The rider of a stand-on cargo trike steers and holds on by this part, which is clamped at its middle in a saddle 50 mm long. Each side must take, from the middle outward, a thumb control or horn collar up to 22 mm wide, a brake lever collar 18 mm wide and a hand of 110 mm, all made for a 22.2 mm bar, with the hands 25 to 55 mm above the saddle's axis and the whole no wider than 700 mm. One hand may pull backward with the full 400 N at the very end; 50 a year are needed, for outdoor use.

The controls fix the outside at 22.2 mm, so the wall carries the strength question. With 400 N at one end, 278 mm outside the saddle, the moment is 111 N m. A 2 mm wall gives 590 mm³ and 188 MPa, which 6061-T6 tube takes without yielding.

The middle is straight for 54 mm, so the saddle never grips a bend. Two bends of 11° at 100 mm radius follow. That is 4.5 times the diameter, gentle enough for a draw bender.

Each arm is then straight for 262 mm, because collars need straight tube. With the lever's collar centred 138 mm along it, 115 mm remain for the hand. The hands lie 30 to 52 mm above the saddle's axis, and the bar is 611 mm wide.

One tube with two equal bends needs no welding.

CAD program (CadQuery, mm):

```python
"""Handlebar."""

import math
import cadquery as cq


def sin(degrees):
    return math.sin(math.radians(degrees))


def cos(degrees):
    return math.cos(math.radians(degrees))


BAR_D = 22.225
BAR_WALL = 2
BAR_RISE = 11
BAR_MIDDLE = 54
BAR_R = 100
BAR_ARM = 262


def on_bar(side, out):
    """A place on the bar, so far out from its bend, as x and z."""
    x = BAR_MIDDLE / 2 + BAR_R * sin(BAR_RISE) + out * cos(BAR_RISE)
    z = BAR_R * (1 - cos(BAR_RISE)) + out * sin(BAR_RISE)
    return side * x, z


first, last = (on_bar(s, BAR_ARM) for s in (-1, 1))  # the rider's right, then the left
path = (
    cq.Workplane("XZ")
    .moveTo(*first)
    .lineTo(*on_bar(-1, 0))
    .tangentArcPoint((-BAR_MIDDLE / 2, 0), relative=False)
    .lineTo(BAR_MIDDLE / 2, 0)
    .tangentArcPoint(on_bar(1, 0), relative=False)
    .lineTo(*last)
    .wire()
)
bar_end = cq.Plane(
    origin=(first[0], 0, first[1]),
    xDir=(0, 1, 0),
    normal=(cos(BAR_RISE), 0, -sin(BAR_RISE)),
)
bar = (
    cq.Workplane(bar_end)
    .circle(BAR_D / 2)
    .circle(BAR_D / 2 - BAR_WALL)
    .sweep(path)
)

result = bar
```
